Open ends of a gripper's square tubes have to be closed before painting, so that no load catches on their edges. The tube is of S355 steel, 100 mm square outside with a 6 mm wall and outer corners of 12 mm radius, and the cover bears no load. On one face of each tube another part sits right up to the end: two crank plates, welded on by their edges after the cover, or a bolted nose plate. The end with the crank plates also swings between two cheeks, 5 mm off its sides. The maker needs eight covers a year, for use indoors on a crane.

A plate of the tube's own outline does this: 100 mm square with 12 mm corner radii, so it sits flush all round and leaves no edge to catch on a load. The seam runs along the outer edge and is ground flush, so that the edges of the crank plates and the face of the nose plate sit close on the tube and the swinging end keeps its 5 mm to the cheeks.

It carries nothing, so thickness only has to suit the weld. At 5 mm it is close to the tube's 6 mm wall, and both edges heat alike.

It also has an 8 mm hole in its middle. Outline and hole are laser-cut from S355 in one pass, the same steel as the tube.

The model, in FreeCAD:

```python
"""Paw cap."""

import FreeCAD as App
import Part
from FreeCAD import Vector

CAP_T = 5
PAW = (100, 100, 6)


def holes(d, spots, thickness):
    return [Part.makeCylinder(d / 2, thickness + 2, Vector(x, y, -1)) for x, y in spots]


def blank(w, h, thickness, corner=0, drilled=()):
    piece = Part.makeBox(w, h, thickness, Vector(-w / 2, -h / 2, 0))
    if corner:
        upright = [e for e in piece.Edges if e.BoundBox.ZLength > thickness / 2]
        piece = piece.makeFillet(corner, upright)
    for d, spots in drilled:
        piece = piece.cut(holes(d, spots, thickness))
    return piece


section = PAW
thickness = CAP_T
drilled = ((8, [(0, 0)]),)

result = blank(section[0], section[1], thickness, 2 * section[2], drilled)
Part.show(result)
```
